Two upright posts stand at the operator's end of a greenhouse spraying cart and hold its lift-off hood; 120 are needed a year, for damp air and crop chemicals. Measured up from the post's foot, two 25 mm square rails meet its rear face with their undersides at 46 and 411 mm, and an 8 mm plate, a 20 mm high bar and a brace meet its inner side at 5, 217 and about 330 mm (middles). A round pin on the hood, Ø20.6, reaches down into the post from 456 to 381 mm through a 3 mm collar that lies on the post's top; an M6 screw from the rear holds it at 396 mm, two M4 screws sit in the front face at 281 and 355 mm, and a push on the hood adds 150 N toward the rear at 838 mm.

The post has to be a socket as well as a column, so I use square tube: 25 mm outside to match the rails, with a 2 mm wall. That leaves 21 mm inside, and the Ø20.6 pin slides in with 0.2 mm a side.

The length is 453 mm, which puts the 3 mm collar's top at 456.

The push gives 150 N × 382 mm = 57 N m at the collar. Even where the screw hole weakens the rear wall, that is under 60 MPa, against about 205 MPa yield for 304. Stainless needs no paint inside a tube that nobody can reach.

The post is sawn and drilled in a jig. The rear wall has a 6.6 mm clearance hole for the M6 screw, whose thread is in the pin. The front wall has two 6 mm holes for M4 rivet nuts, since 2 mm is too thin for a lasting thread.

The model, in FreeCAD:

```python
"""Front post."""

import FreeCAD as App
import Part
from FreeCAD import Vector

Y = Vector(0, 1, 0)
NY = Vector(0, -1, 0)
CLEAR = {3: 3.4, 4: 4.5, 5: 5.5, 6: 6.6, 8: 9, 10: 11}
TUBE = 25
TUBE_R = 3
WALL = 2
RIVET_HOLE = 6
FOOT_Z, SEAM_Z, COLLAR_T = 94, 550, 3
POST_FACE_Z = (375, 449)  # two screws on the face of each front post
SPIGOT_SCREW = 60


def rounded_bar(w, r, length):
    bar = Part.makeBox(w, w, length, Vector(-w / 2, -w / 2, 0))
    corners = [e for e in bar.Edges if e.BoundBox.ZLength > length / 2]
    return bar.makeFillet(r, corners)


def bore(at, along, d, depth):
    return Part.makeCylinder(d / 2, depth, at, along)


HALF = TUBE / 2
length = SEAM_Z - COLLAR_T - FOOT_Z
holes = [
    bore(Vector(0, HALF, SEAM_Z - SPIGOT_SCREW - FOOT_Z), NY, CLEAR[6], WALL + 2),
    *[bore(Vector(0, -HALF, z - FOOT_Z), Y, RIVET_HOLE, WALL + 2) for z in POST_FACE_Z]]

tube = rounded_bar(TUBE, TUBE_R, length)
tube = tube.cut(rounded_bar(TUBE - 2 * WALL, TUBE_R - WALL, length))
result = tube.cut(holes)

Part.show(result)
```
